A quadcopter's battery pack reaches forward over a flat shelf on the nose, and this part takes up the play there so that the pack does not rattle. Measured from the middle of the shelf's rear edge, the flat is 38 mm wide and 17.6 mm long. A screw head 3 mm across and 1.3 mm high stands on the centre line, 11.6 mm forward of that edge. With the pack pushed home, its flat underside lies 1.5 mm above the shelf; it should then be pushed up with about 8 N. Once let go, it can rise about 0.3 mm there before its hooks hold it. The pack is taken out and put back often, in dry air from 0 to 40 °C. We need 20,000 a year.

The job is a soft spring in a 1.5 mm gap, so I use foam, die-cut from sheet and held by tape. A 2 mm sheet is squeezed by a quarter when the pack is pushed home. Over 34 x 7 mm, the 8 N means 34 kPa, and that is the figure to choose the foam's grade by.

The 7 mm length fits between the screw head and the shelf's rear edge, with about 1 mm to the head and 2 mm to the edge. The 34 mm width spreads the push across the pack, so it does not rock sideways. The corners are rounded to 1.5 mm, which leaves no sharp tip to peel as the pack is pushed straight down onto the pad and lifted off again. As the pack rises by 0.3 mm onto its hooks, the squeeze eases to 0.2 mm, which leaves about 3 N in flight.

CAD program (build123d, mm):

```python
"""Shelf pad. The origin is the middle of its underside, 5.6 mm forward of the middle of the shelf's rear edge; x runs across the shelf, z up."""

import math
from build123d import *

SHELF_PAD = (34, 7, 2)


def tan(degrees):
    return math.tan(math.radians(degrees))


def rect(width, height, radius=0.0, u=0.0, v=0.0):
    return [(u + a * width / 2, v + b * height / 2, radius) for a, b in ((1, -1), (1, 1), (-1, 1), (-1, -1))]


def sketch(outline, z=0.0, inset=0.0, at=Plane.XY):
    """The outline as a face at height z over a plane, moved inward by inset, with its corners rounded."""
    corners = [(Vector(c[0], c[1], z), c[2] if len(c) > 2 else 0) for c in outline]
    if sum(a.cross(b).Z for (a, _), (b, _) in zip(corners, corners[1:] + corners[:1])) < 0:
        corners.reverse()
    turns = []
    for k, (point, radius) in enumerate(corners):
        come, go = (point - corners[k - 1][0]).normalized(), (corners[(k + 1) % len(corners)][0] - point).normalized()
        point += Vector(-come.Y - go.Y, come.X + go.X) * (inset / (1 + come.dot(go)))
        turn = math.atan2(come.cross(go).Z, come.dot(go))
        if radius:
            radius = max(radius - inset * math.copysign(1, turn), 0.3)
            reach, bulge = radius * abs(math.tan(turn / 2)), radius / math.cos(turn / 2) - radius
            turns.append([point - come * reach, point + (go - come).normalized() * bulge, point + go * reach])
        else:
            turns.append([point])
    edges = []
    for this, following in zip(turns, turns[1:] + turns[:1]):
        edges += [Edge.make_three_point_arc(*this)] if len(this) > 1 else []
        edges += [Edge.make_line(this[-1], following[0])] if (this[-1] - following[0]).length > 1e-6 else []
    return at * Face(Wire(edges))


def tower(levels, inset=0.0, at=Plane.XY, mode=Mode.ADD):
    """Straight faces between outlines: levels of (z, outline) or (z, outline, its own inset)."""
    return loft([sketch(outline, z, inset + sum(more), at) for z, outline, *more in levels], ruled=True, mode=mode)


def pad(outline, z0, z1, draft=0.0, inset=0.0, at=Plane.XY, mode=Mode.ADD):
    """The outline raised from z0 to z1; it narrows by the draft on its way."""
    if draft:
        return tower([(z0, outline), (z1, outline, abs(z1 - z0) * tan(draft))], inset, at, mode)
    return extrude(sketch(outline, z0, inset, at), z1 - z0, dir=at.z_dir, mode=mode)


def foam_pad(width, length, thickness):
    with BuildPart() as foam:
        pad(rect(width, length, 1.5), 0, thickness)
    return foam.part


result = foam_pad(*SHELF_PAD)
```
